This is the housing of a flush M12 inductive sensor, which also screens its field sideways. 100,000 a year. Heights run from the plug's rim.

- Outside: M12 x 1 6g for a cable nut within the first 5.5 mm, and at least 25 mm of the same thread for lock nuts at 6 Nm. Nothing over 12 mm.
- Plug insert: flange underside at 0.4; body 9.62 mm across to 12.7; neck 8.9 to 14; spigot 7.4 to 16, carrying a 7 x 1 O-ring.
- The insert has four dished pockets at 11.3, 45 degrees off the coding key, 2.5 mm in radius and 0.35 deep. They hold it against 25 N and 0.6 Nm.
- LEDs inside the clear insert, centred at 11.6, must show on all sides.
- Head: circuit board, core and coil, already soldered to the insert's pins. The barrel slides over them, plug end first; with the board's parts they need 8.44 mm across.
- Sleeve: 9.3 mm across, standing at 16.5.
- Cap: rim seated at 44.7, land 9.82 mm across; the cap reaches 5.7 deep.
- IP67.

Brass screens the field in a thin wall, turns freely and can be staked (CW617N stands for CuZn37Pb2 here), so the barrel is turned from tube and plated.

The bore steps down from the plug end. It is 9.6 mm to height 13, so the O-ring passes the windows unsqueezed. A 0.8 mm long taper then leads it into a 9 mm bore, where the 0.8 mm gland squeezes it by 18%. The 8.5 mm throat just passes the head and backs the ring, and its far side at 16.5 is the sleeve's ledge. Beyond that the bore is 9.5 mm, then 9.8 mm for the last 6 mm, where the cap presses in.

Four 2.5 mm windows at height 11 show the light on every side. Between them a round punch dishes the 0.55 mm wall into the insert's pockets. The band there is 10.7 mm across, just under the thread's 10.77 mm root, so the threading tool runs out freely. The thinnest threaded wall, 0.49 mm over the cap's seat, limits the lock nuts' torque.

CAD program (build123d, mm):

```python
"""Barrel."""

from build123d import *

UP = (Align.CENTER, Align.CENTER, Align.MIN)
edge_break = 0.1
thread_d = 12
barrel_z, barrel_h = 0.4, 44.7
plug_seat_d, plug_seat_to = 9.6, 13  # wider than the O-ring until it is past the windows
seal_bore, seal_lead_in = 9, 0.8
throat_d, ledge_z = 8.5, 16.5  # the tube's own bore backs the O-ring and seats the sleeve
bore_d, seat_d, seat_depth = 9.5, 9.8, 6
lip_d, lip_h, nose_h = 10.5, 1.1, 0.5
band_d, band_from, band_to = 10.7, 5.4, 13
windows = 4  # with a stake between each two
window_d, window_z = 2.5, 11
stake_z, stake_angle = 11.3, 45
dish_r, dish_depth = 2.5, 0.35
punch_r, punch_depth = 0.8, 0.5
gland_z = 14
gland_w = 1.4
throat_z = gland_z + gland_w + (seal_bore - throat_d) / 2


def stake_balls(radius, reach):
    """A ball at each stake, reaching in to this distance from the axis."""
    with BuildPart() as balls:
        with Locations((0, 0, stake_z)), PolarLocations(reach + radius, windows, stake_angle):
            Sphere(radius)
    return balls.part


def barrel_outline():
    """Radius and height of the barrel's outside, from the nose to the plug end."""
    lip, band, crest, nose_z = lip_d / 2, band_d / 2, thread_d / 2, barrel_h - nose_h
    return [(lip, barrel_h), (lip, nose_z), (crest, nose_z - crest + lip), (crest, band_to + crest - band),
            (band, band_to), (band, band_from), (crest, band_from - crest + band), (crest, lip_h + crest - lip),
            (lip, lip_h), (lip, barrel_z)]


def plug_bore_outline():
    """Radius and height of the barrel's inside, from the plug end to the throat."""
    seat, seal = plug_seat_d / 2, seal_bore / 2
    return [(seat + edge_break, barrel_z), (seat, barrel_z + 2 * edge_break), (seat, plug_seat_to),
            (seal, plug_seat_to + seal_lead_in), (seal, gland_z + gland_w), (throat_d / 2, throat_z)]


staked = True

bore, seat, seat_z = bore_d / 2, seat_d / 2, barrel_h - seat_depth
with BuildPart() as barrel:
    with BuildSketch(Plane.XZ):
        Polygon(*barrel_outline(), *plug_bore_outline(), (throat_d / 2, ledge_z), (bore, ledge_z),
                (bore, seat_z - seat + bore), (seat, seat_z), (seat, barrel_h - 2 * edge_break),
                (seat + edge_break, barrel_h), align=None)
    revolve(axis=Axis.Z)
    # LED windows
    with Locations((0, 0, window_z)), PolarLocations(0, windows):
        Cylinder(window_d / 2, thread_d / 2, rotation=(0, 90, 0), align=UP, mode=Mode.SUBTRACT)
    if staked:  # a round punch dishes the wall into the insert's pockets
        plug_seat = Cylinder(plug_seat_d / 2, plug_seat_to, align=UP, mode=Mode.PRIVATE)
        add(stake_balls(dish_r, plug_seat_d / 2 - dish_depth) & plug_seat)
        add(stake_balls(dish_r, band_d / 2 - dish_depth), mode=Mode.SUBTRACT)
        add(stake_balls(punch_r, band_d / 2 - punch_depth), mode=Mode.SUBTRACT)

result = barrel.part
```
